Between a servo motor and the strain wave reducer of a robot's shoulder, this piece lines the two up and keeps the reducer's grease in. Take the motor's mounting face as zero. The motor has a 50 mm pilot reaching 9 mm forward, and four M3 screws on an 80 mm circle, put in from behind. The reducer's face must lie at 8 mm; it is 107 mm across, with a 62 mm recess, free for 3 mm before the gears begin and ringed at its mouth by the reducer's own O-ring, and eight M5 screws on a 96 mm circle. Those screws end in a ledge of the arm's hub, whose face is at 4 mm and whose bore is 86 mm. Motor torque reaches 2.3 N m. The joint is closed and may reach workshop heat of 40 °C and more; 400 pieces a year.

The reducer's eight screws already pass into the hub, so the adapter is clamped between the two and needs no screws of its own there. Its outer flange is 4 mm thick and fills the gap from ledge to reducer.

Three pilots do the lining up: an 86 mm spigot in the hub, a 50 mm bore for the motor, and a 62 mm collar, 2.4 mm high, in the reducer. The male ones are 0.04 mm under size, so they enter by hand. Turning from 6061-T6 bar holds them true to each other.

The motor's screws have threads through the full 8 mm, so the motor can leave while the reducer stays put.

At the mouth of the motor bore, a recess 1.4 mm wide and 0.8 mm deep takes a 1 mm O-ring, which the motor's flange squeezes. Grease cannot creep out round the pilot.

CAD program (FreeCAD, mm):

```python
"""Motor adapter."""

import math
import FreeCAD as App
import Part
from FreeCAD import Vector

CLEAR = {3: 3.4, 4: 4.5, 5: 5.5, 8: 9, 10: 11}
LEAD_IN = 0.4


def polar(r, angles):
    return [(r * math.cos(math.radians(a)), r * math.sin(math.radians(a))) for a in angles]


def ring(circle, count):
    """Places on a bolt circle, half a step off the axes."""
    return polar(circle / 2, [(k + 0.5) * 360 / count for k in range(count)])


# Servo motor
SERVO_PILOT = 50
MOTOR_CIRCLE, MOTOR_SCREW = 80, 3

# Reducer
REDUCER_FLANGE = 107
REDUCER_SPLINE = 62  # pitch diameter
REDUCER_SCREW = 5
REDUCER_HOLES = ring(96, 8)

ADAPTER_DISC, ADAPTER_SPIGOT, ADAPTER_PILOT = 4, (86, 4), 2.4
FIT = 0.04
GLAND = (1.4, 0.8)


def turned(profile):
    """A profile of (radius, height) revolved about the Z axis."""
    points = [Vector(r, 0, z) for r, z in profile]
    face = Part.Face(Part.makePolygon(points + points[:1]))
    return face.revolve(Vector(0, 0, 0), Vector(0, 0, 1), 360)


def holes(places, d, level, depth):
    """Like holes that enter at one level and run upwards."""
    return [Part.makeCylinder(d / 2, depth, Vector(x, y, level)) for x, y in places]


def eased(profile, *corners):
    """The profile with a lead-in on the corners of these numbers."""
    out = []
    for k, (r, z) in enumerate(profile):
        if k not in corners:
            out.append((r, z))
            continue
        for near_r, near_z in (profile[k - 1], profile[(k + 1) % len(profile)]):
            length = math.hypot(near_r - r, near_z - z)
            out.append((r + (near_r - r) * LEAD_IN / length, z + (near_z - z) * LEAD_IN / length))
    return out


def gland(pilot):
    """The O-ring recess at the mouth of a motor's pilot bore."""
    return (pilot / 2, GLAND[1]), (pilot / 2 + GLAND[0], GLAND[1]), (pilot / 2 + GLAND[0], 0)


ADAPTER_T = ADAPTER_DISC + ADAPTER_SPIGOT[1]

profile = eased([
    *gland(SERVO_PILOT),
    ((ADAPTER_SPIGOT[0] - FIT) / 2, 0),
    ((ADAPTER_SPIGOT[0] - FIT) / 2, ADAPTER_SPIGOT[1]),
    (REDUCER_FLANGE / 2, ADAPTER_SPIGOT[1]),
    (REDUCER_FLANGE / 2, ADAPTER_T),
    ((REDUCER_SPLINE - FIT) / 2, ADAPTER_T),
    ((REDUCER_SPLINE - FIT) / 2, ADAPTER_T + ADAPTER_PILOT),
    (SERVO_PILOT / 2, ADAPTER_T + ADAPTER_PILOT),
], 0, 3, 8, 9)

reducer_screws = holes(REDUCER_HOLES, CLEAR[REDUCER_SCREW], ADAPTER_SPIGOT[1], ADAPTER_DISC)
motor_screws = holes(ring(MOTOR_CIRCLE, 4), MOTOR_SCREW, 0, ADAPTER_T)

disc = turned(profile)
disc = disc.cut(reducer_screws + motor_screws)

result = disc.removeSplitter()
Part.show(result)
```
